Two greased bearings of a 51,600 rpm vacuum pump sit in one sleeve, which floats on rubber inside a tower. Sizes are in mm, heights from the lower bearing's lower face.

- Bearings: 22 across, 6 wide, at 0 and 37. The upper outer ring is fixed; the lower one slides.
- A spring, 21 across, pushes the lower ring down with 50 N from a face at height 30. A guide, 21.95 across, carries the push and must meet that face after 0.15 of travel.
- Shaft: 13 across between the bearings.
- Screwed caps, M24x1 with 7 long spigots, close both ends. Their flanges lie at −7.15 and 50; the upper spigot presses on its bearing.
- Tower bore: 30.3. O-rings of 2.5 cord at heights 3 and 40; copper mesh, 25 wide, between them for damping and heat.
- Up to 70 °C; spare grease near the bearings.
- 1,500 a year.

The sleeve must hold one bearing still and let the other slide. A web between the bores does both: the upper ring is clamped on its top, and the spring pushes from its underside at height 30. Its 14 mm hole clears the shaft by 0.5 mm, and a pocket beside the upper bearing stores grease.

The bearing bores are 22.014 mm, free enough for the lower ring to slide. The sleeve is turned from 304. By 70 °C its bore gains (17 − 12) × 10⁻⁶ × 22 × 50 = 0.006 mm on the bearing; aluminium would gain 0.013 mm.

Outside it is 30 mm across, which leaves 0.15 mm of float all round. The O-ring grooves lie level with the bearings' centres and squeeze the 2.5 mm cord to 2 mm. The wall under them is still 2.1 mm. A shallow recess, 25 mm long, holds the mesh.

The sleeve stops 0.3 mm short of the upper cap's flange, so that cap tightens on the bearing.

The model, in FreeCAD:

```python
"""Spindle sleeve, upright; the lower bearing's lower face, height 0 in the brief, is at z = 79."""

import FreeCAD as App
import Part
from FreeCAD import Vector

EDGE = 0.5  # chamfer on turned edges
GROOVE_W = 3.15
BEARING_Z = (79, 116)
BEARING_R = 11
BEARING_W = 6
WAIST, RACE_TOP = (BEARING_Z[0] + BEARING_W, BEARING_Z[1]), BEARING_Z[1] + BEARING_W
CAP_THREAD_R = 12
CAP_SPIGOT = 7
GREASE_R = 9.5
THROAT_R = 7
SEAT_R, END_PLAY = BEARING_R + 0.007, 0.15  # the lower outer ring slides in G6; cap and web stop it after END_PLAY
CAP_Z0, CAP_Z1 = BEARING_Z[0] - END_PLAY - CAP_SPIGOT, RACE_TOP + CAP_SPIGOT
SLEEVE_R, SLEEVE_Z1 = 15, CAP_Z1 - 0.3  # the upper cap stays off the sleeve's end and clamps its outer ring on the web
DAMPER_Z = (82, 119)
DAMPER_R = 13.15
FLOAT = 0.15
WEB_Z = 109
SLEEVE = ([(SLEEVE_R - EDGE, CAP_Z0), (SLEEVE_R, CAP_Z0 + EDGE), (SLEEVE_R, SLEEVE_Z1 - EDGE), (SLEEVE_R - EDGE, SLEEVE_Z1)],
          [(CAP_THREAD_R, CAP_Z0), (CAP_THREAD_R, BEARING_Z[0]), (SEAT_R + 0.25, BEARING_Z[0]), (SEAT_R, BEARING_Z[0] + EDGE), (SEAT_R, WEB_Z),
           (THROAT_R, WEB_Z), (THROAT_R, WAIST[1] - 2.5), (GREASE_R, WAIST[1] - 2.5), (GREASE_R, WAIST[1]), (SEAT_R, WAIST[1]),
           (SEAT_R, RACE_TOP - 2 * EDGE), (SEAT_R + 0.25, RACE_TOP - EDGE), (CAP_THREAD_R, RACE_TOP - EDGE), (CAP_THREAD_R, SLEEVE_Z1)])
CUSHION = (SLEEVE_R - 1, SLEEVE_R + FLOAT, 88, 113)  # squeezed copper mesh damps, and leads the bearings' heat to the tower


def turned(outside, inside):
    points = [Vector(r, 0, z) for r, z in outside + inside[::-1]]
    profile = Part.Face(Part.makePolygon(points + points[:1]))
    return profile.revolve(Vector(0, 0, 0), Vector(0, 0, 1), 360)


def ring(r0, r1, z0, z1):
    return turned([(r1, z0), (r1, z1)], [(r0, z0), (r0, z1)])


def groove(r0, r1, z):
    return ring(r0, r1, z - GROOVE_W / 2, z + GROOVE_W / 2)


result = turned(*SLEEVE).cut([ring(*CUSHION)] + [groove(DAMPER_R, SLEEVE_R, z) for z in DAMPER_Z])
Part.show(result)
```
